Please design the hinge pin for a drive wheel's swing arm; a robot has two, so 2,000 a year.

Measure from the outer face of the arm's outer cheek, along the pin. The two cheeks are 4 mm thick with 12 mm reamed holes, and their outer faces are 50.6 mm apart. Between them sits a fixed block with two plain bushes of 12.02 mm bore. With their flanges they span 42 mm, leaving 0.3 mm of play at each side; each bush is 12 mm long.

The arm rocks about 5° each way. When the wheel takes half of the loaded robot and skids sideways, each cheek presses across the pin with up to 600 N, in opposite directions, and 150 N acts along it. The pin goes in from the wheel's side and must come out again for service. Mop water reaches it.

The pin bends where a cheek overhangs its bush. From the cheek's middle to the bush's middle is 8.3 mm, so 600 N gives 5.0 N·m and about 30 MPa in a 12 mm shaft. Strength is easy; a smooth, true surface for the bushes matters more. Blackened C45 bar would be strong enough, but blackening hardly keeps off mop water, and rust would score the bushes and hold the pin fast when it must come out. So the pin is stainless 1.4305, turned and left bare; it yields at about 190 MPa, still six times the stress. The circlip is stainless too, of 1.4122.

The shaft is 11.97 mm, which leaves 0.05 mm in the bushes and 0.03 mm in the cheeks. A head of 18 × 3 mm stops it on the wheel's side. At the other end a groove, 11.5 mm in diameter and 1.1 mm wide, takes a standard DIN 471 circlip, so the pin comes out with one tool.

The groove starts 51.1 mm under the head, half a millimetre more than the cheeks' span, so that head and clip never pinch the arm. Beyond it 2.9 mm of shaft backs the clip, with a 0.8 mm chamfer to find the bushes.

The part in build123d (millimetres):

```python
"""Pivot pin, of stainless 1.4305, left bare; its circlip is stainless too."""

from build123d import *

MOTOR_FACE = 136
HOUSING_FLANGE = (80, 8)
PIN_D = 12
BUSH_FLANGE = (20, 1)
BLOCK_W = 40
SIDE_PLAY = 0.3
PIN_HEAD, PIN_END = (18, 3), 4
SWING_T = 4
CHEEK_OUT = MOTOR_FACE + HOUSING_FLANGE[1]  # inner faces of the swing arm's cheeks
CHEEK_IN = CHEEK_OUT - BLOCK_W - 2 * (BUSH_FLANGE[1] + SIDE_PLAY)
LEAD_IN = 0.5


def turn(*corners):
    """Revolves corners (diameter, z) about z; a third number chamfers the corner."""
    points = [Vector(d / 2, z) for d, z, *_ in corners]
    cut = [[p + (points[(k + step) % len(points)] - p).normalized() * corner[2] for step in (-1, 1)] if corner[2:] else [p] for k, (p, corner) in enumerate(zip(points, corners))]
    with BuildSketch(Plane.XZ) as section:
        Polygon(*[p for ends in cut for p in ends], align=None)
    revolve(section.sketch, Axis.Z)


PIN_GRIP = CHEEK_OUT - CHEEK_IN + 2 * SWING_T + 0.5
CLIPS = {25: (23.9, 1.2, 1.3), 12: (11.5, 1, 1.1)}  # DIN 471: groove, thickness, groove's width

d, (groove, _, width) = PIN_D - 0.03, CLIPS[PIN_D]
with BuildPart() as pin:
    turn((0, PIN_HEAD[1]), (*PIN_HEAD, LEAD_IN), (PIN_HEAD[0], 0), (d, 0), (d, -PIN_GRIP), (groove, -PIN_GRIP), (groove, -PIN_GRIP - width), (d, -PIN_GRIP - width), (d, -PIN_GRIP - PIN_END, 0.8), (0, -PIN_GRIP - PIN_END))

result = pin.part
```
